This part closes the front of a dumper's frame and takes knocks from banks and stones.

The frame has two upright side plates, 15 mm thick and 928 mm apart over their outer faces. Measure from their front knee. From there the front edge rises 280 mm vertically; below, it runs back 220 mm while dropping 230 mm. The knee is rounded to 30 mm.

Two towing eyes, 25 mm thick, go on the front, their outer faces flush with the side plates'. Their roots are 110 mm high, centred 150 mm above the knee; the middle of each eye's hole lies 30 mm lower than its root's. One eye may see 300 kN straight ahead.

A grease distributor sits on the front, 134 mm right of the middle and 230 mm above the knee. It has M8 screws 50 mm to each side, and its six 6 mm lines go back into the frame. 40 a year.

One folded plate covers both slopes of the nose, so no seam lies on the knee where it strikes the ground. It is S355 of quality Z25, 15 mm thick, laser-cut and folded once on the brake with an inner radius of 30 mm, which matches the side plates' rounded knee.

It is 928 mm wide, so it covers the side plates' front edges and can be welded along them. Each towing eye then stands in front of a side plate: 15 of its 25 mm lie directly behind one another. So the plate between them hardly has to bend. At 300 kN it passes 300,000 / (110 × 15) = 182 MPa on average if nothing spreads. But the hole lies 30 mm below the root's middle, and those 9 kNm add 9,000,000 / (15 × 110² / 6) = 298 MPa at the lower edge: 479 MPa, over the 355 MPa at which S355 yields. If the pull spreads at 45 degrees through the plate, 110 mm become 140, and the peak falls to 143 + 184 = 327 MPa. But the eye's middle also lies 5 mm further in than the side plate's. If the side plate takes those 1.5 kNm alone, they add 1,500,000 / (140 × 15² / 6) = 286 MPa: 613 MPa in all, so a side plate alone can yield behind the eye.

The side plates' designer is therefore asked for a flat bar of S355 on the inside of each, right behind the eye: 10 mm thick, 140 mm high and 250 mm long, welded along the side plate and to the nose plate. Then steel stands behind all 25 mm of the eye, and even if nothing spreads the peak is 109 + 179 = 288 MPa. The bar ends 58 mm short of the next bulkhead, whose seam needs that room; at 300 mm long it would leave 8.

This pull goes through the plate's thickness, where plain S355 has no assured quality and can tear in layers. So the plate is ordered with quality Z25 to EN 10164. The outer faces are flush and leave no room for a fillet outside. The side plates' designer is therefore also asked to bevel their vertical front edges, which are welded through their whole 15 mm, and the bars' front edges, through their 10 mm. The eyes' designer is asked to bevel their roots, which are welded through their 25 mm. The nose plate needs no other shape for this, but the joint bears 300 kN only with these bars and seams.

A 60 mm hole lets all six grease lines through behind the distributor, and two M8 threads beside it take the screws. They are tapped straight into the 15 mm plate, with no nuts to reach behind.

CAD program (CadQuery, mm):

```python
"""Nose plate. X runs forward and Y up, with the side plates' knee at (4600, 640); Z runs to the right from the left side plate's outer face."""

import math
import cadquery as cq

FRAME_X = 464
FRAME_FRONT = 4600
FRAME_LOW = 410
FRAME_TOP = 920
NOSE = [(4380, FRAME_LOW), (FRAME_FRONT, 640), (FRAME_FRONT, FRAME_TOP)]
NOSE_T = 15  # of quality Z25, as the towing eyes pull through the thickness
NOSE_BEND = 30
BULKHEAD_TOP = 860
GREASE_BLOCK_AT, GREASE_BOLTS = (134, BULKHEAD_TOP + 10), [(50, 0), (-50, 0)]  # on the nose, in reach from the ground

# The metal lies in front of and below the NOSE line
(foot_x, foot_y), (knee_x, knee_y), _ = NOSE
slope = math.atan2(knee_y - foot_y, knee_x - foot_x)
outer_foot = (foot_x + NOSE_T * math.sin(slope), foot_y - NOSE_T * math.cos(slope))
outer_knee = (knee_x + NOSE_T, knee_y - NOSE_T * math.tan((math.pi / 2 - slope) / 2))


def spot(x, z):
    """A place on the upright leg, as (Y, Z), from the grease block's centre."""
    return GREASE_BLOCK_AT[1] + z, FRAME_X + GREASE_BLOCK_AT[0] + x


result = (
    cq.Workplane("XY")
    .polyline([*NOSE, (FRAME_FRONT + NOSE_T, FRAME_TOP), outer_knee, outer_foot])
    .close()
    .extrude(2 * FRAME_X)
    .edges(cq.selectors.NearestToPointSelector((knee_x, knee_y, FRAME_X)))
    .fillet(NOSE_BEND)
    .edges(cq.selectors.NearestToPointSelector((*outer_knee, FRAME_X)))
    .fillet(NOSE_BEND + NOSE_T)
    .copyWorkplane(cq.Workplane("YZ", origin=(FRAME_FRONT, 0, 0)))
    .pushPoints([spot(0, 0)])
    .circle(60 / 2)
    .cutThruAll()
    .copyWorkplane(cq.Workplane("YZ", origin=(FRAME_FRONT, 0, 0)))
    .pushPoints([spot(*p) for p in GREASE_BOLTS])
    .circle(8 / 2)
    .cutThruAll()
)
```
